A robot's skirt is a front and a back shell of 3 mm ABS that meet in a seam down each side. This part joins them at the left of the waist and hangs the skirt on the frame. Datum: the robot's vertical axis at floor level; x to its left, y backward, z up.

- The seam's outer edge runs from x = 172 at z = 794 to x = 149 at z = 872. The shells curve away to both sides; their surface is given.
- The front shell stays on this part. The back one comes off, by an M4 screw at (147, 54, 810), square to the skin.
- Frame: an angle bar, 25 × 25 × 3 mm, that ends at x = 105. Its upright leg has its front face at y = −28 and a 5.5 mm hole at x = 90, z = 850, for an M5 screw from behind. Its lower leg runs forward to y = −50, with its top at z = 838; stay clear of it.
- Keep below z = 880.
- Load: 6 N of skirt, and a push of up to 60 N.
- Hidden, indoors, 100 a year.

The shells curve in two directions, so a bent strip wouldn't lie against them. I print the rail in PA12 from the skin's own surface, set in by the 3 mm wall and 0.2 mm for glue. It stays unpainted, as nobody sees it.

A 3 mm strip, 36 mm wide and 78 mm high, laps both shells. The front lap is glued on. The back lap reaches out to the screw and has a 12 mm boss there for an M4 insert, so the back shell can come off again and again. A rib behind the seam joins the laps and stiffens them where they would hinge.

From the front lap an arm, 20 mm high and 16 mm thick, runs in to the bar and takes an M5 insert. A push of 60 N at the skin, about 65 mm from that screw, bends it beside the insert's 6 mm hole with 60 × 65 / 597 = 7 MPa, which is little for nylon.

CAD program (build123d, mm):

```python
"""Left waist rail."""

import functools
import math
from collections import namedtuple
from build123d import *

WALL, SEAM, BOND, DRAFT = 3, 0.3, 0.2, 3  # formed wall, half of a seam's gap, glue line, draft at the seam
HEM_Z, WAIST_Z, COLLAR_Z = 228, 884, 1372
SKIRT = [(200, 245, 245, 245, 2, 2), (290, 244, 244, 244, 2, 2), (306, 242, 242, 242, 2, 2), (322, 235, 232, 231, 2, 2),
         (372, 215, 199, 186, 2.1, 2.1), (428, 201, 171, 155, 2.2, 2.1), (492, 193, 156, 141, 2.3, 2.2), (600, 186, 142, 130, 2.4, 2.2),
         (700, 180, 131, 121, 2.4, 2.2), (800, 171, 120, 109, 2.4, 2.1), (840, 161, 116, 98, 2.4, 2.1), (884, 145, 112, 82, 2.3, 2.1),
         (910, 137, 110, 76, 2.3, 2.1)]
TORSO = [(860, 149, 113, 86, 2.3, 2.1), (884, 143, 111, 81, 2.3, 2.1), (940, 129, 108, 70, 2.3, 2), (1000, 123, 107, 66, 2.3, 2),
         (1050, 131, 110, 72, 2.5, 2.1), (1110, 153, 117, 83, 3.3, 2.3), (1175, 170, 122, 92, 3.8, 2.4), (1240, 186, 104, 98, 3.1, 2.4),
         (1295, 196, 88, 94, 2.5, 2.3), (1320, 186, 80, 85, 2.3, 2.3), (1337, 162, 74, 78, 2.2, 2.1), (1354, 122, 68, 71, 2.1, 2),
         (1366, 98, 65, 67, 2, 2), (1374, 88, 64, 65, 2, 2), (1392, 78, 62, 62, 2, 2)]
BAND_DEPTH, BAND_EDGE, LEDGE_Z = 3, 6, 1042  # the sunk band between belly and breastplate
BREAST_Z, BREAST_RISE, BREAST_TURN = 1062, 32, 45  # its upper edge, and how it steps up in front
SKIRT_SCREWS = [(300, 16), (476, 26), (640, 28), (810, 30)]  # height, and degrees behind the seam
PITCHES = {2: 0.4, 2.5: 0.45, 3: 0.5, 4: 0.7, 5: 0.8, 6: 1}
COLUMN = 50
BAR_T = 3
LONG_BAR = 170
SHORT_BAR = 105
BARS = {"skirt": [(335, LONG_BAR), (850, SHORT_BAR)], "torso": [(915, SHORT_BAR), (1165, SHORT_BAR)]}
RAILS = {"hem rail": ("skirt", 284, 354), "skirt rail": ("skirt", 460, 656), "waist rail": ("skirt", 794, 872), "torso rail": ("torso", 896, 1182)}
RAIL_T, RAIL_HALF = 3, 18
TORSO_SCREWS = [(960, 26), (1135, 20)]


def blend(rows, at):
    """The row at any place, on curves that pass through the given rows and never overshoot them."""
    rates = [[(v - u) / (b[0] - a[0]) for u, v in zip(a, b)] for a, b in zip(rows, rows[1:])]
    slopes = [rates[0], *([2 * p * q / (p + q) if p * q > 0 else 0 for p, q in zip(a, b)] for a, b in zip(rates, rates[1:])), rates[-1]]
    k = max(0, min(len(rows) - 2, sum(r[0] <= at for r in rows) - 1))
    h = rows[k + 1][0] - rows[k][0]
    t = (at - rows[k][0]) / h
    return [(1 + 2 * t) * (1 - t) ** 2 * a + t * (1 - t) ** 2 * h * p + t * t * (3 - 2 * t) * b + t * t * (t - 1) * h * q
            for a, b, p, q in zip(rows[k], rows[k + 1], slopes[k], slopes[k + 1])][1:]


def oval(turn, n):
    """A point of a full oval of half axes 1."""
    c, s = math.cos(math.radians(turn)), math.sin(math.radians(turn))
    r = (abs(c) ** n + abs(s) ** n) ** (-1 / n)
    return r * c, r * s


def dress_point(rows, side, z, turn, sunk=0):
    """A point of the dress: side -1 in front and 1 behind, turn from the left seam (0) to the right one (180)."""
    half, front, back, n_front, n_back = blend(rows, z)
    c, s = oval(turn, n_front if side < 0 else n_back)
    deep = (front if side < 0 else back) - sunk
    return Vector((half - sunk - deep * s * math.tan(math.radians(DRAFT)) * (1 - s * s)) * c, side * deep * s, z)


def steps(a, b, count):
    return [a + (b - a) * k / count for k in range(count + 1)]


def dress_grid(name, side, beyond=12):
    """Rings of points from seam to seam, and the numbers of the rings that are creases."""
    rows = SKIRT if name == "skirt" else TORSO
    ring = lambda z, sunk=0: [dress_point(rows, side, z(t) if callable(z) else z, t, sunk) for t in steps(0, 180, 36)]
    if name == "skirt":
        return [ring(z) for z in [*steps(HEM_Z - beyond, 278, 3), *steps(290, 350, 6), *steps(366, 466, 5), *steps(495, 775, 8), *steps(800, WAIST_Z - SEAM + beyond, 5)]], []
    breast = lambda t: BREAST_Z + BREAST_RISE * (side < 0) * (1 + math.tanh((min(t, 180 - t) - BREAST_TURN) / 6)) / 2
    belly = [ring(z) for z in steps(WAIST_Z + SEAM - beyond, LEDGE_Z, 7)]
    band = [ring(lambda t: LEDGE_Z + BAND_EDGE + f * (breast(t) - LEDGE_Z - BAND_EDGE), BAND_DEPTH) for f in steps(0, 1, 2)]
    chest = [ring(lambda t: breast(t) + BAND_EDGE + f * (1200 - breast(t) - BAND_EDGE)) for f in steps(0, 1, 8)]
    top = [ring(z) for z in [*steps(1216, 1296, 5), *steps(1305, 1365, 10), COLLAR_Z, *steps(COLLAR_Z, COLLAR_Z + beyond, 2)[1:]]]
    return belly + band + chest + top, [7, 8, 10, 11]


def inward(grid, depth, sense=1, closed=False):
    """The rings moved square to the surface by depth; the first and last ring stay level, and open ends stay in the seam's plane."""
    out = []
    for i, ring in enumerate(grid):
        out.append([])
        for j, p in enumerate(ring):
            last = len(ring) - 1
            along = ring[(j + 1) % len(ring)] - ring[j - 1] if closed else ring[min(j + 1, last)] - ring[max(j - 1, 0)]
            ups = [grid[k + 1][j] - grid[k][j] for k in (max(i - 1, 0), min(i, len(grid) - 2))]
            a, b = (along.cross(up).normalized() * sense for up in ups)
            way = (a + b) / (1 + a.dot(b))
            kept = Vector(way.X, way.Y * (closed or 0 < j < last), way.Z * (0 < i < len(grid) - 1))
            out[-1].append(p - kept * (depth * way.dot(way) / kept.dot(kept)))
    return out


def meridians(grid, creases=()):
    """The lines that run across the rings, each as a list of splines that meet at the creases."""
    run = [0]
    for a, b in zip(grid, grid[1:]):
        run.append(run[-1] + sum((p - q).length for p, q in zip(a, b)) / len(a))
    ends = [0, *creases, len(grid) - 1]
    return [[Edge.make_spline([ring[j] for ring in grid[a:b + 1]], parameters=run[a:b + 1]) for a, b in zip(ends, ends[1:])] for j in range(len(grid[0]))]


def capped(lines):
    """The solid under a loft through meridians from seam to seam, closed by flat faces."""
    skin = Shell.make_loft([Wire(line) for line in lines])
    rim = [e for e in skin.edges() if sum(e in f.edges() for f in skin.faces()) == 1]
    rings = [min(rim, key=lambda e: e.distance_to(lines[len(lines) // 2][k] @ -k)) for k in (0, -1)]
    chords = [Edge.make_line(e @ 0, e @ 1) for e in rings]
    flats = [Face(Wire(pair)) for pair in zip(rings, chords)] + [Face(Wire([e for e in rim if e not in rings] + chords))]
    return Solid(Shell([*skin.faces(), *flats])).fix()


@functools.cache
def dress_body(name, side, depth):
    """All that lies depth or more under the skin of one half of the skirt or torso; it runs on beyond both ends."""
    grid, creases = dress_grid(name, side)
    return capped(meridians(inward(grid, depth, side), creases)).moved(Pos(0, side * SEAM, 0))


def slab(x, y, z):
    """A box between the given pairs of coordinates."""
    return Solid.make_box(*(abs(b - a) for a, b in (x, y, z)), Plane((min(x), min(y), min(z))))


X = Vector(1, 0, 0)
Y = Vector(0, 1, 0)
CUT, KEEP = Mode.SUBTRACT, Mode.INTERSECT
Drill = namedtuple("Drill", "at way d depth kind", defaults=["through"])  # kind: through, fit (drilled to size), flat, blind, ream, tap, blind tap, sunk


def rod(at, way, d, length):
    return Solid.make_cylinder(d / 2, length, Plane(at, z_dir=way))


def drill(holes):
    """Cuts holes into the part that is being built. A blind thread is drilled two and a half pitches deeper."""
    tools = []
    for at, way, d, depth, kind in holes:
        at, way = Vector(at), Vector(way)
        tools.append(rod(at, way, d, depth))
        if kind == "blind tap":
            d, depth = d - PITCHES[d], depth + 2.5 * PITCHES[d]
            tools.append(rod(at, way, d, depth))
        if kind.startswith("blind"):
            tools.append(Solid.make_cone(d / 2, 0, 0.3 * d, Plane(at + way * depth, z_dir=way)))
        if kind == "sunk":
            tools.append(Solid.make_cone(d, d / 2, d / 2, Plane(at, z_dir=way)))
    add(tools, mode=CUT)


def on_dress(name, side, z, turn, left=1):
    """Axes on the skin of the dress, z pointing out of it."""
    rows, turn = SKIRT if name == "skirt" else TORSO, turn if left > 0 else 180 - turn
    p = lambda dz, dt: dress_point(rows, side, z + dz, turn + dt) + Y * side * SEAM
    along = p(0, 0.5) - p(0, -0.5)
    return Plane(p(0, 0), x_dir=along, z_dir=along.cross(p(1, 0) - p(-1, 0)) * side)


BAR_HOLE = 15  # from the heel of the angle, and from its end
SEAM_SCREWS = {"skirt": SKIRT_SCREWS, "torso": TORSO_SCREWS}
LUG_Y = -COLUMN / 2 - BAR_T


def on_rail(kind):
    """The seam screws and the cross bars within a rail's height."""
    name, low, high = RAILS[kind]
    return [[row for row in rows[name] if low < row[0] < high] for rows in (SEAM_SCREWS, BARS)]


@functools.cache
def rail(kind):
    """A left strip that is bonded behind a seam: it laps both halves, takes the back's screws, and hangs on the cross bars."""
    (name, low, high), (screws, bars) = RAILS[kind], on_rail(kind)
    spots = [on_dress(name, 1, z, turn) for z, turn in screws]
    with BuildSketch(Plane.YZ.offset(60)) as outline:
        with Locations((0, (low + high) / 2)):
            RectangleRounded(2 * RAIL_HALF, high - low, 6)
        for spot in spots:
            with Locations((spot.origin.Y / 2 + 5, spot.origin.Z)):
                RectangleRounded(spot.origin.Y + 10, 24, 8)
        for z, _ in bars:
            with Locations((LUG_Y / 2 - 10, z + 1)):
                RectangleRounded(20 - LUG_Y, 28, 3)
    laps = []
    for side in (-1, 1):
        with BuildPart() as lap:
            extrude(outline.sketch, 200, dir=X)
            add(slab((0, 300), (side * 1, side * 200), (0, 1400)), mode=KEEP)
            add(dress_body(name, side, WALL + BOND + RAIL_T), mode=CUT)
            for z, half in bars * (side < 0):
                add(slab((half - BAR_HOLE - 10, 260), (LUG_Y - 16, LUG_Y), (z - 9, z + 11)))
            add(dress_body(name, side, WALL + BOND), mode=KEEP)
        laps.append(lap.part)
    grid, creases = dress_grid(name, 1)
    seam = [meridians(inward(grid, WALL + BOND + depth), creases)[0] for depth in (1, RAIL_T + 2)]
    spine = Face(Wire([*seam[0], *seam[1], *(Edge.make_line(seam[0][k] @ -k, seam[1][k] @ -k) for k in (0, -1))]))
    with BuildPart() as strip:
        extrude(spine, 4, dir=Y, both=True)  # a rib along the seam
        add(slab((0, 300), (-9, 9), (low + 1, high - 1)), mode=KEEP)
        add(laps)
        for spot in spots:
            add(rod(spot.origin - spot.z_dir * (WALL + 1.5), -spot.z_dir, 12, 9))
        drill([Drill(spot.origin, -spot.z_dir, 5, 16) for spot in spots] + [Drill((half - BAR_HOLE, LUG_Y, z), -Y, 6, 13) for z, half in bars])
    return strip.part


result = rail('waist rail')
```
